- Links a robot's rod to its lug and lets the rod turn about two crossing axes. 480 a year.
- Datum: where the axes cross. z points away from the lug along the first axis; x lies along the second.
- In the lug: two bearings of 10 bore, inner rings at z -18 to -24 and -50 to -56, with a sleeve between. An M5 screw, head 8.5 x 5, clamps them against a nut whose 7.5 neck reaches up to z = -53.
- The rod's eye carries a bearing pair from x = -5 to 5. It swings 50° each way and reaches 7.5 mm toward the lug.
- Pin through the pair: 8 mm from x = -10 to -5, then 6 mm to x = 9. A ring 7.8 across fills x = 5 to 7. An M4 screw with a 12 mm washer pulls the pin toward +x.
- No play is allowed. Peak load 530 N across the first axis.

The shank is 10 h6 and bored 5.5 for the clamp screw. The rod's pull acts 21 mm from the first bearing's middle: 530 · 21 / 89 mm³ = 125 MPa. That is about a quarter of what 7075-T6 yields at, so I turn the fork from that. A 13 mm shoulder bears on the inner ring only.

The slot is 11 mm wide, 0.5 clear on each side of the bearing pair, and widens at its mouth to guide the eye in. The screw's head sits on the slot's floor, 1 mm below the eye.

The two cheeks are 4 mm thick. One has an 8 mm hole. The other has a 6 mm hole with a 7.9 mm seat for the ring, whose floor at x = 7 leaves 2.5 mm of cheek under the washer. The M4 screw therefore clamps the rings against this one cheek and doesn't draw the two together. Both pin holes are cut in line.

CAD program (build123d, mm):

```python
"""Fork."""

from math import radians, tan
from build123d import *

PAIR = 172
LEAD = 0.5  # lead-in of bores and spigots
CLEARANCE = {4: 4.5, 5: 5.5, 6: 6.6}
LUG_IN = 32
LUG_OUT = 66.5
FORK_BEARING, BEARING_FLANGE = (10, 22, 6), (25, 1.5)  # F6900, two in each lug; of its static 1270 N the drives' peak asks 840 N across and 310 N along
FORK_D, FORK_BASE_Z, FORK_R = 24, -14.5, 9.5
FORK_SHOULDER, FORK_GAP = 13, 0.5
FORK_SLOT, FORK_SLOT_Z = 11, -13.5
SLOT_LEAD, SLOT_LEAD_ANGLE = 2, 30  # guides the eye in
FORK_SEAT_Z = LUG_OUT + BEARING_FLANGE[1] - PAIR / 2
FLANGE_GAP = 0.5
FORK_CLAMP_Z = LUG_IN - FLANGE_GAP - BEARING_FLANGE[1] - PAIR / 2
FORK_END_Z = FORK_CLAMP_Z + 1
NUT_NECK_L = 3
NUT_ROOM = 7.6
SWING_BEARING = (6, 13, 5)
SWING_PAIR = 2 * SWING_BEARING[2]
SPACER_L = 2
SPACER_ROOM = 7.9
SPACER_FLOOR = SWING_PAIR / 2 + SPACER_L
PIN = 8
JOURNAL = SWING_BEARING[0]
DOWN = (Align.CENTER, Align.CENTER, Align.MAX)
UP = (Align.CENTER, Align.CENTER, Align.MIN)
FAR = 400


def hole(d, depth):
    Cylinder(d / 2, depth, align=DOWN, mode=Mode.SUBTRACT)


def seat(d, depth, lead=LEAD):
    """A bore with its lead-in."""
    hole(d, depth)
    Cone(d / 2, d / 2 + lead, lead, align=DOWN, mode=Mode.SUBTRACT)


def lathe_section(points):
    """Half a section through the z axis, as (radius, z)."""
    with BuildSketch(Plane.XZ) as section:
        with BuildLine():
            Polyline(*points, close=True)
        make_face()
    return section.sketch


def fork_section():
    shank, collar = FORK_BEARING[0] / 2, FORK_SEAT_Z + FORK_GAP
    return [(0, FORK_END_Z), (shank - LEAD, FORK_END_Z), (shank, FORK_END_Z + LEAD), (shank, FORK_SEAT_Z), (FORK_SHOULDER / 2, FORK_SEAT_Z),
            (FORK_SHOULDER / 2, collar), (FORK_D / 2, collar), (FORK_D / 2, FORK_R), (0, FORK_R)]


def cheek_outline():
    """Seen along the pin."""
    with BuildSketch() as outline:
        Circle(FORK_R)
        Rectangle(2 * FORK_R, -FORK_BASE_Z, align=(Align.CENTER, Align.MAX))
    return outline.sketch


def cheek_faces(half):
    return [Plane((s * half, 0, 0), x_dir=(0, s, 0), z_dir=(s, 0, 0)) for s in (1, -1)]


with BuildPart() as fork:
    revolve(lathe_section(fork_section()))
    with BuildPart(mode=Mode.SUBTRACT):
        with Locations((0, 0, FORK_BASE_Z)):
            Box(FAR, FAR, FAR, align=UP)
        extrude(Plane.YZ * cheek_outline(), FORK_R, both=True, mode=Mode.SUBTRACT)
    with Locations((0, 0, FORK_SLOT_Z)):
        Box(FORK_SLOT, FAR, FAR, align=UP, mode=Mode.SUBTRACT)
    with BuildSketch(Plane.XZ), Locations((0, FORK_R)):
        Trapezoid(FORK_SLOT + 2 * SLOT_LEAD * tan(radians(SLOT_LEAD_ANGLE)), SLOT_LEAD, 90 - SLOT_LEAD_ANGLE, rotation=180, align=(Align.CENTER, Align.MIN))
    extrude(amount=FORK_R, both=True, mode=Mode.SUBTRACT)
    outer, inner = cheek_faces(FORK_R)
    with Locations(inner):
        seat(PIN, FORK_R)
    with Locations(outer):
        hole(JOURNAL, FORK_R)
    with Locations(cheek_faces(SPACER_FLOOR)[0]):
        hole(SPACER_ROOM, SPACER_L)
    with Locations(Plane((0, 0, FORK_END_Z), z_dir=(0, 0, -1))):
        hole(CLEARANCE[5], -FORK_END_Z)
        hole(NUT_ROOM, NUT_NECK_L)

result = fork.part
```
